We need a cross member for the hull of a tracked sprayer. It joins two upright 8 mm mild steel frame plates whose inner faces are 235 mm to each side of the hull's middle.

Four of the members carry the liquid tank, which rests on top of them. Together they bear 150 kg. Assume that one may have to take it all, and three times that over bumps. Between the hull's floor and the tank's underside there are 68 mm.

The other two carry an electronics tray, held from above by M5 screws 103 mm to each side of the middle. One design should do for all six places. The hull is painted after the frame is joined, and lives in damp and chemical spills. Quantity: 1,200 a year.

The tank wants a flat top to rest on and the tray wants a flat face for its screws, so I take square tube, 30 x 30 x 3 mm in S235, sawn to 470 mm and welded to the plates.

The worst load is 150 kg x 9.81 x 3 = 4,415 N, spread over the length. That gives 4,415 x 470 / 8 = 259 N m. The section modulus is 2,480 mm³, so the stress is about 105 MPa against a yield of 235 MPa. At 30 mm high it uses less than half of the 68 mm.

A 3 mm wall is too thin for a good M5 thread, so two 7 mm holes in the top, 103 mm from the middle, take rivet nuts after painting. Every tube gets the holes: one piece then fits all six places, and the holes vent the tube while its ends are welded shut. Under the tank, though, no screws fill them: facing up, these eight open holes would let spills into the bare inside of the tubes, with no way out. So I have the four tank tubes welded in with their holes facing down, and the holes shut with 7 mm plastic plugs after painting; the 38 mm under the tubes leave room to press them in. The holes then lie on the side that the load stretches, but there the bending is down to 210 N m. On the 2,070 mm³ that a hole leaves, that is about 101 MPa, no more than in the middle. The model below shows the tube as it lies under the tray. The outside corners have a 4 mm radius, so no sharp edge lies under the tank.

The part in build123d (millimetres):

```python
"""Cross tube."""

from build123d import *

HULL_Y = 245
WALL = 2
INNER_Y = HULL_Y - WALL
FRAME_T, TUBE, TUBE_WALL = 8, 30, 3
FRAME_Y = INNER_Y - FRAME_T
TUBE_SCREW_Y = 103
RIVET_NUT_D = 7


def holes(plane, points, d, depth=20):
    """Drills from `plane`, `depth` to both sides of it."""
    with Locations(*[plane.location * Pos(*p) for p in points]):
        Cylinder(d / 2, 2 * depth, mode=Mode.SUBTRACT)


def both(points):
    return [(x, side * y) for side in (-1, 1) for x, y in points]


with BuildPart() as tube:
    with BuildSketch(Plane.XZ):
        RectangleRounded(TUBE, TUBE, 4)
        RectangleRounded(TUBE - 2 * TUBE_WALL, TUBE - 2 * TUBE_WALL, 4 - TUBE_WALL, mode=Mode.SUBTRACT)
    extrude(amount=FRAME_Y, both=True)
    holes(Plane.XY.offset(TUBE / 2), both([(0, TUBE_SCREW_Y)]), RIVET_NUT_D, 5)  # for the tray; they also vent the welded tube. Under the tank they face down and are plugged after painting

result = tube.part
```
